Once its latch lets go, the handle of a server drive tray has to swing out by itself and stay out. The spring that does this sits round the handle's 2.5 mm hinge pin, in a space 11.2 mm high. One end can bear on a fixed steel wall 7.5 mm behind the pin's axis. The other can bear on the handle's bar, whose rear face is 3.3 mm ahead of the axis when shut and turns with the handle through 50°. The handle needs at least 20 Nmm when open. Shut, the torque should stay below 100 Nmm, so that closing remains light. The air is dry and warm, and 200,000 springs are needed a year.

A torsion coil on the pin needs no seat of its own. The bar leaves 3.3 mm beside the axis, so the coil has a mean radius of 2.1 mm and reaches 2.55 mm. Its bore of 3.3 mm stays clear of the pin.

In 0.9 mm stainless 301 wire, 8.2 turns take 10 mm of height and give 185,000 x 0.9⁴ / (64 x 4.2 x 8.2) = 55 Nmm per radian. Wound up by about 30° when the handle is open, the spring gives 28 Nmm there and about 75 Nmm shut.

Bending stress is then 32 x 75 / (π x 0.9³) = 1,050 MPa, or about 1,250 MPa at the inside of the coil, so the wire must be hard drawn. Two straight legs, 9 mm long, lean on the wall and the bar. They need no hooks, because the preload keeps them there. The program draws the spring in place with the handle open, its legs 91° apart. It must be coiled with them about 121° apart when free: made as drawn, it would have no preload and give no torque with the handle open.

CAD program (FreeCAD, mm):

```python
"""Lever spring, in place with the handle open and so wound up by 30°: not its free shape."""

from math import asin, atan, cos, degrees, hypot, radians, sin
import FreeCAD as App
import Part
from FreeCAD import Vector

SHEET = 0.8
EAR_FRONT = -12
PIVOT_X = 45.2
PIVOT_Y = -8.3
OPEN = 50
COIL_WIRE, COIL_R, COIL_TURNS, COIL_PITCH, COIL_LEG = 0.9, 2.1, 8, 1.1, 9


def shut(x, y):
    """Where a point of the open lever lies when the lever is shut."""
    dx, dy, a = x - PIVOT_X, y - PIVOT_Y, radians(-OPEN)
    return PIVOT_X + dx * cos(a) - dy * sin(a), PIVOT_Y + dx * sin(a) + dy * cos(a)


SHOULDER_IN = shut(PIVOT_X + 1.2, EAR_FRONT)
BAR_BACK = SHOULDER_IN[1]


def leg_angle(reach):
    """How far a leg of the lever spring leans to bear on a wall at this distance from the pin."""
    return degrees(asin((reach - COIL_WIRE / 2) / hypot(COIL_LEG, COIL_R)) - atan(COIL_R / COIL_LEG))


WEB_LEG, LEVER_LEG = leg_angle(-SHEET - PIVOT_Y), leg_angle(PIVOT_Y - BAR_BACK)
COIL_ANGLE = 360 * COIL_TURNS + 180 - OPEN - LEVER_LEG - WEB_LEG
COIL_H = COIL_PITCH * COIL_ANGLE / 360


def leg(angle):
    """From the coil to the tip of a leg turned by this angle."""
    return Vector(-COIL_LEG * cos(radians(angle)), -COIL_LEG * sin(radians(angle)), 0)


def coil_path():
    """From the leg on the web, clockwise down round the pin, to the leg on the lever."""
    helix = Part.makeHelix(COIL_PITCH, COIL_H, COIL_R)
    helix.Placement = App.Placement(
        Vector(0, 0, COIL_H / 2), App.Rotation(Vector(0, 0, 1), 90 - WEB_LEG)
    ) * App.Placement(Vector(0, 0, 0), App.Rotation(Vector(1, 0, 0), 180))
    coil = helix.Edges[0]
    start, end = coil.valueAt(coil.FirstParameter), coil.valueAt(coil.LastParameter)
    return Part.Wire(
        [
            Part.makeLine(start + leg(-WEB_LEG), start),
            coil,
            Part.makeLine(end, end + leg(OPEN + LEVER_LEG)),
        ]
    )


path = coil_path()
web_leg = path.Edges[0]
tip = web_leg.valueAt(web_leg.FirstParameter)
along = web_leg.tangentAt(web_leg.FirstParameter)
profile = Part.Wire([Part.makeCircle(COIL_WIRE / 2, tip, along)])
result = path.makePipeShell([profile], True, True, 0)
Part.show(result)
```
